Close the open end of a small electronics box on a laboratory microscope. The box is 36 mm wide and 38 high outside, with 1.5 mm corner radii and 2.5 mm walls, printed in nylon and painted dark. In its two upper corners are pillars, 7 mm across, with their centres 4.5 mm from the top and the sides. They have 2.3 mm pilot holes for 2.9 x 9.5 mm tapping screws. A motor driver board slides in through this end and stops 0.6 mm short of it. Nothing else keeps the board in, so your part must. There is no load beyond a touch or a knock, and the air is dry. It comes off only to change the board. 150 a year, to match the box in colour.

A flat plate is enough: 36 x 38 mm with the box's own corner radii, so that the edges run flush. Its inner face lies right behind the board and lets it move no more than 0.6 mm.

I print it in PA12 and paint it with the box, so colour and surface match, and no tool is needed.

At 2 mm thick it resists a finger's push across a 31 mm opening. It also leaves 7.5 mm of the tapping screws in the pillars.

Two 3.4 mm holes, 27 mm apart, give the 2.9 mm screws some play for printing tolerance. Both lie along the top, where the pillars are. The lower edge is held only by the plate's stiffness, which I accept for a cover that carries no load.

The part in FreeCAD (millimetres):

```python
"""Drive box lid, drawn in its place on the microscope, with z up: the box's open end is at y = 170, its sides at x = 17 and 53, its top at z = 307."""

import FreeCAD as App
import Part
from FreeCAD import Vector

CLEARANCE = {2: 2.4, 2.5: 2.9, 3: 3.4, 4: 4.5, 5: 5.5, 6: 6.6}
RIGHT = Vector(0, 1, 0)

BEAM_TOP = 307
DRIVE_BOX = (17, 53, 76, 170, 269, BEAM_TOP)
BOX_LID_SCREWS = [Vector(x, DRIVE_BOX[3] + 2, BEAM_TOP - 4.5) for x in (21.5, 48.5)]


def clearance(places, size, depth):
    return [Part.makeCylinder(CLEARANCE[size] / 2, depth + 2, place + RIGHT, -RIGHT) for place in places]


def make_drive_box_lid():
    x0, x1, _, y1, z0, z1 = DRIVE_BOX
    piece = Part.makeBox(x1 - x0, 2, z1 - z0, Vector(x0, y1, z0))
    corners = [e for e in piece.Edges if e.BoundBox.YLength > 1]
    piece = piece.makeFillet(1.5, corners)
    return piece.cut(clearance(BOX_LID_SCREWS, 3, 2))


result = make_drive_box_lid()
Part.show(result)
```
